This part throws a desk lamp's light downward and holds its safety glass. Depths are below the lamp holder's face, on the lamp's axis.

- Holder: two M3 screws 6 mm either side of the axis clamp this part to its face.
- Capsule: 12 V, 20 W. Its flat foot, 10.5 × 3.5 mm, lies across the line of the screws and ends 1 mm below the holder. Two 1.25 mm pins, 6.35 mm apart, pass through to it. The bulb is 11 mm across, from 11 to 37.5 mm deep.
- Glass: 84 mm across and 2 mm thick, put in from below, with its underside at 44.5 mm.
- Wire clip: a 1.5 mm wire square with 68 mm sides holds the glass. Its four corners, on the screws' line and at right angles to it, spring outward through this part at 45.9 mm.
- Shade: its wall is 54 mm from the axis at 42 mm deep and its mouth lies at 60.8 mm. Air must rise between.
- 20,000 a year.

Brightness decides the material: 1050-H14 aluminium takes a bright anodised finish. At 0.5 mm it draws well and stays light at the end of the lamp's arm.

A flat top, 30 mm across before its rounding, sits on the holder. It has two 3.4 mm screw holes and a slot of 11.5 × 4.5 mm, which clears the capsule's live pins by more than 1.5 mm all round.

From there a curve opens past the bulb to 74 mm across at 42 mm deep. A step out to 87 mm forms the seat for the glass, and a straight skirt runs down to 51 mm. The glass has 1 mm of room all round in the skirt. Outside, about 11 mm remains to the shade for air.

Four slots, 14 × 2.2 mm, take the clip's corners. Their lower edges, at 46.6 mm, are where the wire rests when the glass presses it down. Radii of 1.5 to 3 mm suit the draw.

The model, in CadQuery:

```python
"""Reflector."""

import cadquery as cq

HOLDER_SCREWS = 12
SCREW_HOLE_D = 3.4
REFLECTOR_T, REFLECTOR_TOP_R, REFLECTOR_MID, REFLECTOR_LIP, REFLECTOR_R, REFLECTOR_H = 0.5, 15, (30, -19), (37, -42), 43.5, 51
PIN_SLOT_L = 11.5
PIN_SLOT_W = 4.5
GLASS_T = 2
CLIP_D = 1.5
SLOT_L = 14
SLOT_W = 2.2
CLIP_BOW, CLIP_PRELOAD, CLIP_RISE = 1, 0.2, 0.2  # the sides' bow, its spring on the glass, and their rise where they cross the slots
CLIP_Z = REFLECTOR_LIP[1] - REFLECTOR_T - GLASS_T - CLIP_D / 2 - CLIP_BOW + CLIP_PRELOAD
SLOT_Z = CLIP_Z + CLIP_RISE + (SLOT_W - CLIP_D) / 2


def corner(point):
    return cq.selectors.NearestToPointSelector((*point, 0))


def reflector_form(inset):
    """The solid inside the reflector's outer skin, or inset from it; the origin is on its flat top."""
    top, step, low = (REFLECTOR_TOP_R, 0), (REFLECTOR_R, REFLECTOR_LIP[1]), -REFLECTOR_H - 3
    section = (
        cq.Sketch()
        .arc(top, REFLECTOR_MID, REFLECTOR_LIP)
        .segment(step)
        .segment((REFLECTOR_R, low))
        .segment((-5, low))
        .segment((-5, 0))
        .close()
        .assemble()
        .vertices(corner(top)).fillet(3).reset()
        .vertices(corner(REFLECTOR_LIP)).fillet(1.5).reset()
        .vertices(corner(step)).fillet(2).reset()
    )
    if inset:
        section = section.wires().offset(-inset, mode="i").reset()
    section = section.push([(-5, low / 2)]).rect(10, -2 * low, mode="s").reset()
    return cq.Workplane("XZ").placeSketch(section).revolve(360, (0, 0, 0), (0, 1, 0))


reflector = (
    reflector_form(0)
    .cut(reflector_form(REFLECTOR_T))
    .cut(cq.Workplane("XY", origin=(0, 0, -REFLECTOR_H)).rect(3 * REFLECTOR_R, 3 * REFLECTOR_R).extrude(-10))
    .cut(cq.Workplane("XY").slot2D(PIN_SLOT_L, PIN_SLOT_W, 90).extrude(-1))
    .cut(cq.Workplane("XY").rarray(HOLDER_SCREWS, 1, 2, 1).circle(SCREW_HOLE_D / 2).extrude(-1))
)
for side in ("YZ", "XZ"):  # four slots for the clip's corners
    reflector = reflector.cut(
        cq.Workplane(side).center(0, SLOT_Z).slot2D(SLOT_L, SLOT_W).extrude(REFLECTOR_R + 1, both=True)
    )

result = reflector
```
